The head of a cart's mast, with its screen, must come off for service. This part closes the top of the mast and gives the head something to be screwed to. Take the centre of the mast's top end as datum.

- The mast is aluminium tube, wall 2 mm. Its top is cut level and measures 50 mm across by 115.5 mm fore and aft.
- The head's flat plate lies on top. It has four 6 mm holes for M5 screws: 38 mm to either side, at 42 mm ahead and 22 mm behind.
- That plate is flat from 67 mm ahead to 62.5 mm behind.
- The screen's lead comes up inside the mast and leaves about 40 mm behind the datum.
- Screws go in from above; nobody can hold a nut below.
- Load: 200 N fore and aft, 90 mm above the joint.
- Yearly need 20; coated with the mast.

With no access for nuts, the threads must be in the part itself. A 6 mm plate of 5052 gives seven turns of M5. The load makes 18 N m, which two screws 64 mm from the other pair hold with about 140 N each.

The plate is 96 mm wide, which leaves 10 mm of metal outside each screw's centre. Fore and aft it runs from 64 mm ahead to 62 mm behind: past the tube on all sides, so there is a ledge for the weld, and still under the flat of the head's plate.

A window of 36 × 106 mm lets the lead through. It stays inside the tube's bore, so the plate bears on the whole wall, and it reaches 53 mm aft, past the lead's exit.

Laser cutting makes the outline, window and holes. The threads are tapped after welding, since heat would distort them.

The model, in build123d:

```python
"""Mast cap."""

from collections import namedtuple
from build123d import *

LEAD_IN = 0.5  # chamfer on bores and shaft ends
CAP_T = 6
CAP_SCREWS = [(x, y) for x in (-38, 38) for y in (-42, 22)]
BOTTOM = (Align.CENTER, Align.CENTER, Align.MIN)
Bore = namedtuple("Bore", "at along d depth tap sunk", defaults=[False, False])


def facing(origin, z_dir, x_dir=None):
    """A place whose Z points along z_dir."""
    return Location(Plane(origin, x_dir=x_dir, z_dir=z_dir))


def outline(corners):
    """A sketch through corners (x, y) or (x, y, radius), counter-clockwise."""
    with BuildSketch() as sketch:
        Polygon(*[c[:2] for c in corners], align=None)
        for x, y, radius in (c for c in corners if len(c) > 2 and c[2]):
            fillet(sketch.vertices().sort_by_distance((x, y, 0))[0], radius)
    return sketch.sketch


def drill(bores):
    """Drills each bore into the piece that is being built."""
    for bore in bores:
        with Locations(facing(bore.at, bore.along)):
            Cylinder(bore.d / 2, bore.depth, align=BOTTOM, mode=Mode.SUBTRACT)
            if bore.sunk:
                Cone(bore.d / 2 + LEAD_IN, bore.d / 2, LEAD_IN, align=BOTTOM, mode=Mode.SUBTRACT)


def pierce(plane, points, d, t):
    """Round holes through a sheet that lies on plane."""
    drill([Bore(plane.from_local_coords((*p, 0)), plane.z_dir, d, t) for p in points])


def sheet(plane, corners, t):
    """A flat face of a sheet piece, standing t above plane."""
    extrude(plane * outline(corners), t, dir=plane.z_dir)


def box(x0, x1, y0, y1, radius=0):
    return [(x0, y0, radius), (x1, y0, radius), (x1, y1, radius), (x0, y1, radius)]


with BuildPart() as cap:
    sheet(Plane.XY, box(-48, 48, -64, 62, 6), CAP_T)
    with BuildSketch():
        RectangleRounded(36, 106, 10)
    extrude(amount=CAP_T, mode=Mode.SUBTRACT)
    pierce(Plane.XY, CAP_SCREWS, 5, CAP_T)

result = cap.part
```
